We need the door half of a concealed hinge for a sheet-steel switchgear box. Two go on each door, near its top and bottom, so 1,000 a year.

Take the upright hinge axis as datum, with the door shut. The door's inner face is 21.4 mm in front. The end wall's inner face is 9 mm to the left. From that wall a rim turns in, 14.5 to 16 mm in front of the axis, and ends 13.5 mm to its right. The rim carries a foam gasket flush with its edge, which springs out to 24 mm in front of the axis once the door opens. The arm must get round both through 100 degrees.

A flanged bush, 8 mm outside, is pressed in on the axis. A 6 mm stop pin, 36 mm behind the axis, runs in a slot in the housing's hinge lug. The gasket's push puts (205 - 111) / 2 = 47 N on each arm. The door is 1.5 mm sheet and needs support. Indoors, painted.

The axis lies behind the rim and the door in front of it, so the arm is a swan neck: back from the pin, across, and forward again through the opening. It is laser-cut flat from 4 mm S235, welded on edge to the door and painted with it.

The gasket's free corner is 13.5 mm beside the axis and 24 mm in front, so relative to the arm it sweeps a radius of 27.5 mm. The neck's inner edge stands at 30 mm and clears it. The throat reaches 30 mm behind the axis, deep enough for rim and foam at 100 degrees.

The neck is 20 mm wide: 47 N x 40 mm / (4 x 20² / 6) = 7 MPa. Clearance and stiffness set the shape, and the gasket's push does not.

Past the neck the arm runs on as a rib to 300 mm from the axis, tapering from 22 to 8 mm deep. It stiffens the thin door and spreads the load along 270 mm of edge. The 8 mm bush seat is reamed, and the stop pin's hole is 6 mm.

The model, in build123d:

```python
"""Hinge arm."""

from build123d import *

DEPTH = 268
HEAVY = 4
DOOR_GAP = 5.4
DOOR_Z = DEPTH + DOOR_GAP
HINGE_DOWN = 16
HUB_R = 7.5
DOOR_STOP_R = 36
PIN_D = 6
HINGE_Z = DEPTH - HINGE_DOWN


def holes(d, places=((0, 0),), z=(-300, 300), plane=Plane.XY):
    with Locations(*[plane.location * Pos(x, y, sum(z) / 2) for x, y in places]):
        Cylinder(d / 2, abs(z[1] - z[0]), mode=Mode.SUBTRACT)


neck, outer, rib, top = 30, 50, 300, DOOR_Z - HINGE_Z
with BuildPart() as arm:
    with BuildSketch() as outline:
        Polygon((-HUB_R, 0), (-HUB_R, -outer), (outer, -outer), (outer, -1), (rib, top - 8), (rib, top),
                (neck, top), (neck, -neck), (11, -neck), (HUB_R, 0), align=None)
        fillet(outline.vertices().filter_by_position(Axis.Y, -outer, -1), 6)
        Circle(HUB_R)
    extrude(amount=HEAVY / 2, both=True)
    holes(PIN_D + 2)
    holes(PIN_D, [(0, -DOOR_STOP_R)])

result = arm.part
```
